The gripper of a plate-handling robot is open on its right side, 82 mm long and 54.5 mm high with 6 mm rounded top corners. Close it.

Positions are from the middle of the length (front positive) and up from the underside. M2.5 threads wait at ±37.8 mm, 35 mm up, and at ±9 mm, 8.5 mm up. Two lugs of the moving jaw, 8 mm wide and 9.5 mm high, come out at ±30 mm, centred 8.35 mm up, and slide straight outward. The jaw's spring pushes outward against the inside of this part with up to 15 N, at -19 mm, 8.8 mm up. A small circuit board hangs on the inside from two M2 screws, at -18.75 and -9.25 mm, 34 mm up. When shut, the finger outside comes within 2.1 mm of the gripper's side; it reaches no higher than 3.6 mm up, so screw heads above that are clear of it.

It is wiped with alcohol daily. 150 a year.

Only 2.1 mm is free beside the shut finger, so the cover has to be thin and still take the spring. Stainless 304 sheet of 1.52 mm leaves 0.6 mm of air. The 15 N lands 10 mm from a lower screw, so the sheet hardly bends. It also stands the daily alcohol without any coating that could wear.

The part is flat: laser-cut to the gripper's outline, then tumbled so that no edge cuts a glove.

Two windows of 9 x 10.5 mm give the lugs 0.5 mm of play all round, and the sheet stays whole where the spring bears. Four 2.9 mm holes take the fixing screws and two of 2.4 mm the board's. With the board on the cover, both come off together once the finger is removed.

The model, in FreeCAD:

```python
"""Right side plate."""

import FreeCAD as App
import Part
from FreeCAD import Vector

UP = Vector(0, 0, 1)
CLEARANCE = {1.6: 1.8, 2: 2.4, 2.5: 2.9, 3: 3.4, 4: 4.5, 5: 5.5, 6: 6.6}


def both_sides(x, ys, z):
    return [(s * x, y, z) for s in (-1, 1) for y in ys]


def at_height(points, z):
    return [(p[0], p[1], z) for p in points]


SKIN = 1.52
QUARTER = 6.35
JUNCTION_HOLES = 9.5
GRIP_L = 82
GRIP_H = 54.5
GRIP_R = 6
END_WALL_Y = (GRIP_L - QUARTER) / 2
SIDE_UPPER, SIDE_LOWER, SIDE_BOARD = [(-END_WALL_Y, 35), (END_WALL_Y, 35)], [(-9, 8.5), (9, 8.5)], (-14, 34)
LUG_H = 9.5
LUG_Z = 3.6
LUG_Y = 30
LUG_W = 8
LUG_PLAY = 0.5
LUG_MIDDLE = LUG_Z + LUG_H / 2


def upright_edges(shape):
    return [e for e in shape.Edges if e.BoundBox.ZLength > SKIN / 2]


def drill(shape, points, way, d, depth):
    return shape.cut([Part.makeCylinder(d / 2, depth, Vector(*p), way) for p in points])


JUNCTION_SCREWS = both_sides(JUNCTION_HOLES / 2, [0], 0)


def gripper_side(bottom, thickness):
    side = Part.makeBox(GRIP_L, GRIP_H - bottom, thickness, Vector(-GRIP_L / 2, bottom, 0))
    top = [e for e in upright_edges(side) if e.CenterOfMass.y > GRIP_H - 0.01]
    return side.makeFillet(GRIP_R, top)


def lug_window(x, y):
    w = LUG_W + 2 * LUG_PLAY
    h = LUG_H + 2 * LUG_PLAY
    window = Part.makeBox(w, h, SKIN, Vector(x - w / 2, y - h / 2, 0))
    return window.makeFillet(0.8, upright_edges(window))


SIDE_BOARD_SCREWS = [(SIDE_BOARD[0] + x, SIDE_BOARD[1]) for x, _, _ in JUNCTION_SCREWS]
with_board = True

plate = gripper_side(0, SKIN)
plate = plate.cut([lug_window(-LUG_Y, LUG_MIDDLE), lug_window(LUG_Y, LUG_MIDDLE)])
plate = drill(plate, at_height(SIDE_UPPER + SIDE_LOWER, 0), UP, CLEARANCE[2.5], SKIN)
if with_board:
    plate = drill(plate, at_height(SIDE_BOARD_SCREWS, 0), UP, CLEARANCE[2], SKIN)

result = plate
Part.show(result)
```
